200,000 a year: the part that holds one quadcopter motor, stands the aircraft on the floor and guards the propeller. Datum: the floor under the motor's axis, x outward.

- Motor: 6 mm diameter, 15 mm long, shaft down, lower face at z = 16.8. Two leads leave its top for a socket 7.6 mm inboard. Thrust 0.12 N, up or down.
- Board: z = 23.6 to 24.8, thickness ±10 %. It has a 6.15 mm hole with 3.1 mm notches to radius 4.25 at 0° and 4.65 at 180°, and 3.0 mm notches to 4.25 at 90° and -76°.
- Propeller: radius 25, z = 10.3 to 14.7. A flat wall must not reach it.

The 27 g aircraft falls from 2 m and also lands inverted, on this part. Stay within 44 mm of the axis and below z = 50. Owners swap it without solder; one design must suit all four corners.

Everything here can be one PA6 moulding with no screws. Fingers in the 0° and 180° notches locate it, and the thicker inboard one fits only its own notch. Tongues in the other two snap under the board with 0.4 mm barbs. Slits free them for about 6 mm, which keeps the strain near 1.5 x 1.2 x 0.4 / 6² = 2 %. The barbs' 25° slope draws the cap down on boards from 1.15 mm up; the thinnest, 1.08 mm, keeps 0.07 mm of play.

The motor goes in last, from below, and wedges the tongues outward. Six crush ribs leave 5.8 mm for its can, a shoulder stops it, and lips on the fingers catch its face. Windows in the cap let the mould reach those lips in a straight pull. The leads leave through a slot beside one tongue.

A domed cap, 40.9 mm up, takes inverted landings. The limb runs out over the blades and down about 4 mm outside them, to a bowed foot 32 mm long and 1.2 mm thick that meets a wall first.

The part in build123d (millimetres):

```python
"""Leg."""

import math
from build123d import *

BOARD_Z, BOARD_T = 23.6, 1.2
BOARD_TOP = BOARD_Z + BOARD_T
MOTOR_Z, MOTOR_D, MOTOR_L = 16.8, 6, 15
MOTOR_TOP = MOTOR_Z + MOTOR_L
CAP_R = 4.25
CAP_DOME = [(4.17, 32.8), (3.75, 36.1), (3, 38.3), (2, 39.8), (1, 40.6), (0, 40.9)]
CAP_ROOM = [(2.6, 35.4), (2.3, 37.6), (1.3, 38.9), (0, 39.3)]
SEAT_D, SEAT_L, BORE_DRAFT = 6.05, 1.9, 0.6
GRIP_ANGLES, GRIP_R, GRIP_CRUSH, GRIP_LEAD = (35, 145, 204, 325), 0.4, 0.1, 0.8  # crush ribs that keep the can from turning
FINGER_W, FINGER_TIP_W, FINGER_TIP_R, FINGER_Z, FINGER_CHAMFER = 3, 1.9, 4, 15.7, 0.25
FINGER_FACE, FINGER_R = 3.2, {0: 4.2, 180: 4.6}  # by angle: the inboard finger is thicker, and keys the leg
LIP_X, LIP_W, LIP_Z = 2.6, 1, MOTOR_Z - 0.2
RIB_X, RIB_TOP, RIB_LEAN = 4.5, 29.7, 0.1
HEEL_X, HEEL_TOP = 5.1, 26.2
TONGUE_ANGLES, TONGUE_W, TONGUE_Z = (90, -76), 2.4, 22.4
SLIT_W, SLIT_TOP = 1.1, RIB_TOP  # the seams above the notches are open slits, or the tongues would yield going in
BARB, BARB_LAND, BARB_LEAD = 0.4, 0.15, 30
BARB_BITE, BARB_SLOPE = 0.05, 25  # the catch takes a board 10 % over or under its thickness, and draws the cap down on it from 1.15 up
BARB_Z = BOARD_Z + BARB_BITE - BARB * math.tan(math.radians(BARB_SLOPE))
MOUTH_R, MOUTH_L = 3.5, 0.9  # lead-in inside each tongue's tip: the can cams out a tongue that a thick board holds inward
NOTCH_ANGLES, NOTCH_W, NOTCH_TOP, SHUT_OFF = (48, 132), 2, 26.3, 2.1
SLOT_ANGLE, SLOT_STEPS = -127, [(3, RIB_TOP), (2.5, 35.2)]  # the leads' slot, beside the second tongue: width at its foot, top
EYE_W, EYE_FROM, EYE_SILL = 2.9, 2.1, 35.3
VENT_W, VENT_FROM, VENT_TO, VENT_SILL = 0.7, 1.4, 3.2, 37.9
FOOT_X, FOOT_D, FOOT_CHORD, FOOT_BOW, FOOT_RISE = 34.2, 1.2, 32, 2.1, 0.7
LIMB = [  # back edge (x, z), belly edge (x, z), thickness
    ((3.5, 33.9), (3.5, 25.9), 2.3), ((7, 33.4), (7, 26.4), 2.1), ((11, 32.7), (10.8, 26.7), 2), ((15, 31.8), (14.6, 26.5), 1.9),
    ((19, 30.8), (18.2, 26.1), 1.9), ((22.5, 29.9), (21.3, 25.7), 1.8), ((25.3, 29), (23.3, 25.3), 1.8), ((26.7, 27.7), (24.3, 24.7), 1.8),
    ((27.6, 25.6), (25.1, 23.5), 1.8), ((28.6, 22.6), (26.1, 21.3), 1.8), ((30, 18.2), (27.7, 17.3), 1.8), ((31.5, 13.2), (29.4, 12.5), 1.7),
    ((33, 8.2), (31.1, 7.6), 1.7), ((34.1, 4.2), (32.4, 3.7), 1.7), ((34.6, 2.2), (33, 2.1), 1.7), ((35, 0.33), (33.5, 0.83), 1.7)]
LIMB_FULLNESS = 2.6


def tan(degrees):
    return math.tan(math.radians(degrees))


def level(z):
    return Plane.XY.offset(z)


def limb():
    """Web, knee and shin: one flank lofted through full half ovals, and its mirror image."""
    full = lambda v: math.copysign(abs(round(v, 9)) ** (2 / LIMB_FULLNESS), v)
    turns, ovals = [math.radians(a) for a in range(0, 181, 30)], []
    for back, belly, thickness in LIMB:
        back, belly, side = Vector(back[0], 0, back[1]), Vector(belly[0], 0, belly[1]), Vector(0, thickness / 2, 0)
        points = [(back + belly) / 2 + (back - belly) / 2 * full(math.cos(t)) + side * full(math.sin(t)) for t in turns]
        ovals.append(Edge.make_spline(points, [side * 0.9, side * -0.9], parameters=list(range(len(turns))), scale=False))
    flank = Shell.make_loft([Wire([oval]) for oval in ovals]).face()
    ends = [Face(Wire([oval, oval.mirror(Plane.XZ)])) for oval in (ovals[0], ovals[-1])]
    return Solid(Shell([flank, flank.mirror(Plane.XZ), *ends]))


def cap_eyes():
    """The two large windows, which run down the fingers' inner faces to their lips, and the two narrow vents."""
    top = CAP_DOME[-1][1] + 1
    with BuildPart() as eyes:
        for z, inner, outer, width in [(LIP_Z, LIP_X - 0.1, FINGER_FACE, LIP_W + 0.1), (top, EYE_FROM, FINGER_FACE + (top - LIP_Z) * tan(BORE_DRAFT), EYE_W)]:
            with BuildSketch(level(z)):
                with Locations(((inner + outer) / 2, 0)):
                    Rectangle(outer - inner, width)
        loft(ruled=True)
        with BuildSketch(level(EYE_SILL)):
            with Locations((CAP_R - 0.3, 0)):
                Rectangle(2, EYE_W - 0.3)
        extrude(amount=top - EYE_SILL, taper=-2)
        with BuildSketch(level(VENT_SILL)):
            with Locations((0, (VENT_FROM + VENT_TO) / 2)):
                Rectangle(VENT_W - 0.1, VENT_TO - VENT_FROM)
        extrude(amount=top - VENT_SILL, taper=-2)
        add(eyes.part.rotate(Axis.Z, 180))
    return eyes.part


def cap_notches():
    """The notches and slits that free the tongues, and the stepped slot for the motor's leads."""
    cuts = [(angle, 0, NOTCH_W, NOTCH_TOP) for angle in NOTCH_ANGLES] + [(SLOT_ANGLE, 0, width, top) for width, top in SLOT_STEPS]
    for angle in TONGUE_ANGLES:
        for side in (1, -1):
            width = 2 * SLIT_W if (angle, side) == (TONGUE_ANGLES[1], -1) else SLIT_W  # this one opens into the leads' slot
            cuts.append((angle, side * (TONGUE_W + width) / 2, width, SLIT_TOP))
    with BuildPart() as notches:
        for angle, across, width, top in cuts:
            with BuildSketch(level(TONGUE_Z - 0.3)):
                with Locations(Rot(0, 0, angle) * Pos(3.3, across)):
                    Rectangle(3.6, width)
            cut = extrude(amount=top - TONGUE_Z + 0.3, taper=SHUT_OFF, mode=Mode.PRIVATE)
            add(cut.fillet(0.25, cut.edges().group_by(Axis.Z)[-1].sort_by(SortBy.LENGTH)[-2:]))
    return notches.part


def crush_rib(angle, start):
    """Runs up the bore from start, where it has its lead-in, to the motor's seat."""
    with BuildPart() as rib:
        with BuildSketch(Plane.XZ):
            Polygon((0, start), (GRIP_R / 3, start), (GRIP_R, start + GRIP_LEAD), (GRIP_R, MOTOR_TOP), (0, MOTOR_TOP), align=None)
        revolve(axis=Axis.Z)
    return rib.part.translate((MOTOR_D / 2 - GRIP_CRUSH + GRIP_R, 0, 0)).rotate(Axis.Z, angle)


with BuildPart() as leg:
    with BuildSketch(Plane.XZ):  # cap
        with BuildLine():
            Polyline(CAP_DOME[-1], (0, BOARD_TOP), (CAP_R, BOARD_TOP), CAP_DOME[0])
            Spline(*CAP_DOME, tangents=[(-0.02, 1), (-1, 0)])
        make_face()
    revolve(axis=Axis.Z)
    with BuildSketch(Plane.XZ):  # rib and heel that stand on the board
        Polygon((-HEEL_X, BOARD_TOP), (RIB_X, BOARD_TOP), (RIB_X + RIB_LEAN, RIB_TOP), (RIB_LEAN - RIB_X, RIB_TOP), (-RIB_X, HEEL_TOP), (RIB_LEAN - HEEL_X, HEEL_TOP), align=None)
    extrude(amount=FINGER_W / 2, both=True)
    for angle, root_r in FINGER_R.items():  # fingers
        for z, r, width in [(BOARD_TOP, root_r, FINGER_W), (FINGER_Z + 2 * FINGER_CHAMFER, FINGER_TIP_R, FINGER_TIP_W), (FINGER_Z, FINGER_TIP_R - FINGER_CHAMFER, FINGER_TIP_W - 2 * FINGER_CHAMFER)]:
            with BuildSketch(level(z)):
                Circle(r)
                with PolarLocations(FINGER_FACE, 1, angle):
                    Rectangle(r, width, align=(Align.MIN, Align.CENTER), mode=Mode.INTERSECT)
        loft(ruled=True)
    with BuildPart(mode=Mode.PRIVATE) as tongue:
        with BuildSketch(Plane.XZ):
            tip_r, land = CAP_R + BARB, BARB_Z - BARB_LAND
            lead_in = [(0, TONGUE_Z + MOUTH_L), (MOTOR_D / 2, TONGUE_Z + MOUTH_L), (MOUTH_R, TONGUE_Z)]
            Polygon(*lead_in, (tip_r - (land - TONGUE_Z) * tan(BARB_LEAD), TONGUE_Z), (tip_r, land), (tip_r, BARB_Z), (CAP_R, BOARD_Z + BARB_BITE), (CAP_R, BOARD_TOP), (0, BOARD_TOP), align=None)
        revolve(axis=Axis.Z)
        with Locations((CAP_R, 0, BOARD_Z)):
            Box(CAP_R, TONGUE_W + SLIT_W, 2 * CAP_R, mode=Mode.INTERSECT)
    add([tongue.part.rotate(Axis.Z, angle) for angle in TONGUE_ANGLES])
    add(limb())
    with BuildLine() as bow:  # foot
        tips = [(FOOT_X - FOOT_BOW, side * FOOT_CHORD / 2, FOOT_D / 2 + FOOT_RISE) for side in (-1, 1)]
        Spline(tips[0], (FOOT_X, 0, FOOT_D / 2), tips[1])
    with BuildSketch(Plane(bow.line @ 0, x_dir=(FOOT_RISE, 0, FOOT_BOW), z_dir=bow.line % 0)):
        Circle(FOOT_D / 2)
    foot = sweep(path=bow.line, mode=Mode.PRIVATE)
    add(foot.fillet(0.45 * FOOT_D, foot.faces().filter_by(GeomType.PLANE).edges()))
    with BuildSketch(Plane.XZ):  # bore, seat and shoulder for the motor
        with BuildLine():
            seat, mouth = (SEAT_D / 2 + depth * tan(BORE_DRAFT) for depth in (0, MOTOR_TOP - FINGER_Z))
            Polyline(CAP_ROOM[-1], (0, FINGER_Z), (mouth, FINGER_Z), (seat, MOTOR_TOP), (CAP_ROOM[0][0] + 0.1, MOTOR_TOP), CAP_ROOM[0])
            Spline(*CAP_ROOM, tangents=[(-0.05, 1), (-1, 0)])
        make_face()
    revolve(axis=Axis.Z, mode=Mode.SUBTRACT)
    add([crush_rib(angle, MOTOR_TOP - SEAT_L) for angle in GRIP_ANGLES] + [crush_rib(angle, TONGUE_Z + MOUTH_L) for angle in TONGUE_ANGLES])
    with BuildSketch(Plane.XZ):  # lips under the motor's face
        Polygon((LIP_X, LIP_Z), (LIP_X, LIP_Z - 0.1), (FINGER_FACE, FINGER_Z), (FINGER_FACE + 0.3, FINGER_Z), (FINGER_FACE + 0.3, LIP_Z), align=None)
        mirror(about=Plane.YZ)
    extrude(amount=LIP_W / 2, both=True)
    add([cap_eyes(), cap_notches()], mode=Mode.SUBTRACT)

result = leg.part
```
